A toy-sized loader needs the floor of its scoop. It must slide under an eraser or a marble on a desk, up to 20 g, and survive a 20 N head-on knock at its front edge.

It sits between two arm plates, 3 mm thick, with inner faces 77 mm apart; a crossbar holds that spacing. Measured forward from the floor's rear edge, each arm has a slot from 1.9 to 15.1 mm, 3.25 high, and the arms' cheeks end at about 47 mm. With the loader down, the floor tilts 12° nose-down and its underside at the rear edge is 7 mm above the desk. Pupils push it into the slots by hand. 3,000 a year.

To get under a small load the front edge has to lie on the desk with almost no step. The underside is bevelled at the same 12° as the tilt, starting 33.7 mm from the rear, so the last 13.6 mm lies flat on the desk and ends in a 0.1 mm lip. The floor is 47.3 mm long, which brings the lip just past the cheeks.

Acrylic would chip at such an edge, so the sheet is 3 mm ABS. The lip will still wear. Whether it survives the knock, and its edge against fingers, are to be tested. Its corners are rounded to 2 mm.

The blank is laser cut and the bevel routed with the blank taped face down to a wedge. It is 76.7 mm wide, just under the arms' spacing. The 13 mm tabs take a 20 N knock at 10/(13 x 3) = 0.3 MPa in shear.

The part in build123d (millimetres):

```python
"""Scoop floor."""

from math import radians, tan
from build123d import *

SHEET = 3  # thickness of this ABS floor, and of the arm plates
SHOULDER_GAP = 0.15  # at each side of the floor, so that the crossbar alone sets the arms' spacing
TAB_LEAD = 0.5
TIE = 60
INSIDE = TIE / 2
OUTSIDE = INSIDE + SHEET
ARM_DROP = 12  # below the pose in which the scoop's floor is level
CORNER_R = 2
CROSSBAR_PARTS = (12, 30, 35)
ARM_IN = sum(CROSSBAR_PARTS) / 2
ARM_OUT = ARM_IN + SHEET
SCOOP_REAR = 78
SCOOP_LIP = 125.3
LIP_LAND = 0.1  # bevelled underneath by ARM_DROP, the lowered lip lies flat on the table and slides under the load
BEVEL_LONG = (SHEET - LIP_LAND) / tan(radians(ARM_DROP))
FLOOR_TABS = [(2, 15)]


def tabbed(rear, front, tabs, tip=OUTSIDE, gap=SHOULDER_GAP):
    """A cross plate from rear to front, with tabs on both sides that have a lead-in."""
    with BuildSketch(mode=Mode.PRIVATE) as shape:
        with Locations((0, (rear + front) / 2)):
            Rectangle(2 * (tip - SHEET - gap), front - rear)
        for start, end in tabs:
            with Locations((0, (start + end) / 2)):
                Rectangle(2 * tip, end - start)
        chamfer([v for v in shape.vertices() if abs(v.X) > tip - TAB_LEAD], TAB_LEAD)
    return shape.sketch


def scoop_blank():
    """The floor as it leaves the laser."""
    with BuildPart() as plate:
        with BuildSketch() as flat:
            add(tabbed(0, SCOOP_LIP - SCOOP_REAR, FLOOR_TABS, ARM_OUT))
            fillet(flat.vertices().group_by(Axis.Y)[-1], CORNER_R)
        extrude(amount=SHEET)
    return plate.part


lip = SCOOP_LIP - SCOOP_REAR
with BuildPart() as plate:
    add(scoop_blank())
    with BuildSketch(Plane.YZ):  # bevel under the lip
        Polygon((lip - BEVEL_LONG, 0), (lip, 0), (lip, SHEET - LIP_LAND), align=None)
    extrude(amount=ARM_OUT, both=True, mode=Mode.SUBTRACT)

result = plate.part
```
